At each end of a magnet rotor there has to be somewhere to add balancing putty, all the way round. The piece sits on a steel shaft ground to Ø36.040 to 36.056; at the front it fills a space 4 mm wide between a collar and the rotor's iron, and on its way there it passes a knurl Ø36.12 over its crests; the finished rotor must enter a Ø74 bore, its magnets lie between Ø64 and Ø72 right beside the piece, and it runs at up to 1500 rpm and about 100 °C. 40,000 a year.

Steel beside the magnets would short part of their flux, so the ring is aluminium, 5052-H32. It is blanked from 4 mm sheet with its holes, and only the bore is turned.

**Fit.** Aluminium loosens on a hot shaft: 12 × 10⁻⁶ × 36 mm × 80 K is about 0.035 mm. A bore of Ø35.97 H7 is 0.045 to 0.086 mm tight when cold, so at least 0.01 mm is left at 100 °C. To fit it, the ring is heated to 240 °C. It then grows by about 0.19 mm and clears the knurl's crests by some 0.04 mm.

**Putty.** Twelve Ø5 holes on a 52.5 mm circle give a place every 30°.

**Outline.** Ø70 passes the Ø74 bore with 2 mm all round and covers most of the magnets' ends. A 0.5 mm chamfer on one side of the bore leads the ring over the shaft.

The part in CadQuery (millimetres):

```python
"""Balance ring. Its holes take the balancing putty."""

import cadquery as cq

LEAD_IN = 0.5
CORE_BORE = 36
BALANCE_D, BALANCE_T, BALANCE_PCD, BALANCE_HOLE, BALANCE_HOLES = 70, 4, 52.5, 5, 12
BALANCE_BORE = CORE_BORE - 0.03  # shrunk on; the aluminium loses 0.03 of its 0.07 when the rotor is hot

r = BALANCE_BORE / 2
ring = (
    cq.Workplane("XZ")
    .polyline([(r, 0), (BALANCE_D / 2, 0), (BALANCE_D / 2, BALANCE_T), (r + LEAD_IN, BALANCE_T), (r, BALANCE_T - LEAD_IN)])
    .close()
    .revolve(360, (0, 0, 0), (0, 1, 0))
)
holes = (
    cq.Workplane("XY")
    .polarArray(BALANCE_PCD / 2, 0, 360, BALANCE_HOLES)
    .circle(BALANCE_HOLE / 2)
    .extrude(BALANCE_T)
)

result = ring.cut(holes)
```
